If a small quadcopter hits a fence at 5 m/s, its 92 g battery pushes forward with 115 N, and this part has to stop it. The battery, 62 × 30 × 28 mm, comes up from below through the airframe's deck and lies centred at x 20.5 mm from z −13 to 15, counted from the rotors' middle on the deck's top (x aft, z up), with 3 mm foam above it and at both ends, a 12 × 1.5 mm strap round it and a 3.6 mm wide film thermistor on top. The deck takes M2 screws at (−16, ±12), on bosses 1.6 mm high, and at (57, ±12), where slots allow for shrinkage; cooling air must not pass forward below z 18.4 within a hull about 47 mm wide inside, and 200 a year are needed.

The tray is a roof on four posts, printed in ASA upside down on that roof, so the posts and walls rise without support.

The front wall does two jobs. Across 46 mm it is 1.2 mm thick and closes the hull to air, but for a slit at each side, about 0.6 mm at its narrowest, that lets the hull slip over it. A strip of soft foam on each edge shuts that. Between the posts it is 2.4 mm thick and stops the battery, with a gusset 14 mm long at each side. It stands 2.5 mm from the cells, the buffer's thickness when lightly squeezed. 115 N on 92 g is 1250 m/s², and over a free 2.5 mm that would give the battery √(2 × 1250 × 0.0025) = 2.5 m/s against the wall, half the speed of the crash. So the buffer must brake it on the way, and that takes more than 115 N: up to twice as much, 230 N, on a springy foam, since the push comes at once, and more still if the foam is soft and goes flat first. Use a firm foam, and try the tray with a dummy battery at 5 m/s before the first batch.

The push acts about 8 mm above the deck. 115 × 8 / 73 is 13 N of lift, or 25 N at twice the push, shared by the two rear screws. The front pair takes the shear, since the rear holes are slots.

The 1.2 mm roof has a 6 mm rib all round, slots for the strap and four windows that save mass. A hole in the rear rib passes the thermistor's plug.

The part in build123d (millimetres):

```python
"""Battery tray."""

import math
from build123d import *

THIN = 1.2
FRAME_T = 4.6
KEEL_Z, KEEL_TOP_HALF, KEEL_HALF = -15.6, 20, 26
KEEL_FLARE = math.degrees(math.atan2(KEEL_HALF - KEEL_TOP_HALF, -KEEL_Z - FRAME_T))
KEEL_INSIDE = KEEL_TOP_HALF - THIN / math.cos(math.radians(KEEL_FLARE))
PLAY = 0.3
INSERT_D = 3
BOSS_D = 6
BATTERY_X = 20.5
BATTERY_Z = -13
BATTERY = (62, 30, 28)
BATTERY_TOP = BATTERY_Z + BATTERY[2]
FOAM = (50, 24, 3)
FOAM_SQUEEZE = 0.8
BUFFER, BUFFER_SQUEEZE = (14, 28, FOAM[2]), 0.5  # on the tray's end walls; they bear on the cells' body
BAY_X, BAY = BATTERY_X, (BATTERY[0] + 2 * (BUFFER[2] - BUFFER_SQUEEZE), 2 * KEEL_INSIDE)  # takes a pack 1 longer and 2 wider, with its strap
TRAY_Z = BATTERY_TOP + FOAM[2] - FOAM_SQUEEZE
TRAY_TOP = TRAY_Z + THIN
TRAY_POSTS = [(BAY_X + end * (BAY[0] + BOSS_D) / 2, side * 12) for end in (-1, 1) for side in (-1, 1)]
TRAY_W, TRAY_RIB, TRAY_WINDOW, TRAY_WINDOW_PITCH = 37.6, 6, (20, 9), (38, 16)
BAFFLE_X, BAFFLE_W = BAY_X - (BAY[0] + THIN) / 2, 46  # the tray's front wall closes the hull up to the roof's top
STOP_T, GUSSET_L = 2.4, 14  # the front wall between its posts, and its gussets: they stop the battery in a collision
STOP_SEAT = 1.6  # the front posts stand on bosses so high, and their screws' heads are sunk as deep in the deck's underside, out of the battery's way
STRAP_SLOT = (13, 2.2)
THERMISTOR_HOLE = (4.6, 3.4)
ON, UNDER = (Align.CENTER, Align.CENTER, Align.MIN), (Align.CENTER, Align.CENTER, Align.MAX)


def level(z):
    return Plane.XY.offset(z)


with BuildPart() as tray:
    with Locations((BAY_X, 0, TRAY_TOP)):  # a roof with a rib all round, which the battery lies between
        Box(BAY[0] + 2 * THIN, TRAY_W, THIN + TRAY_RIB, align=UNDER)
    with Locations((BAY_X, 0, TRAY_Z)):
        Box(BAY[0], TRAY_W - 2 * THIN, TRAY_RIB, align=UNDER, mode=Mode.SUBTRACT)
    with Locations((BAY_X + BAY[0] / 2, 0, TRAY_Z)):  # the thermistor's plug passes through the rib
        Box(4 * THIN, *THERMISTOR_HOLE, align=UNDER, mode=Mode.SUBTRACT)
    with Locations((BAFFLE_X, 0)):
        Box(THIN, BAFFLE_W, TRAY_TOP, align=ON)
    with Locations((BAY_X - BAY[0] / 2, 0)):  # the battery's front stop
        Box(STOP_T, 2 * TRAY_POSTS[1][1], TRAY_TOP, align=(Align.MAX, Align.CENTER, Align.MIN))
    with BuildSketch(Plane.XZ.offset((TRAY_W - THIN) / 2)):
        Polygon((BAFFLE_X, 0), (BAFFLE_X + THIN, 0), (BAFFLE_X + GUSSET_L, TRAY_Z - TRAY_RIB), (BAFFLE_X, TRAY_Z - TRAY_RIB), align=None)
    gusset = extrude(amount=THIN / 2, both=True)
    mirror(gusset, about=Plane.XZ)
    with Locations((BAY_X + BAY[0] / 2, 0)):  # its rear stop
        Box(THIN, 2 * TRAY_POSTS[1][1], TRAY_Z - TRAY_RIB, align=(Align.MIN, Align.CENTER, Align.MIN))
    with BuildSketch(level(TRAY_Z)):
        with Locations((BATTERY_X, 0)):
            with GridLocations(0, BATTERY[1] + STRAP_SLOT[1], 1, 2):
                Rectangle(*STRAP_SLOT)
            with GridLocations(*TRAY_WINDOW_PITCH, 2, 2):
                RectangleRounded(*TRAY_WINDOW, 2)
    extrude(amount=THIN, mode=Mode.SUBTRACT)
    with Locations(*TRAY_POSTS):
        Cylinder(BOSS_D / 2, TRAY_TOP, align=ON)
        Cylinder(INSERT_D / 2, TRAY_Z, align=ON, mode=Mode.SUBTRACT)
    with Locations(*TRAY_POSTS[:2]):
        Cylinder(BOSS_D / 2 + PLAY, STOP_SEAT, align=ON, mode=Mode.SUBTRACT)

result = tray.part
```
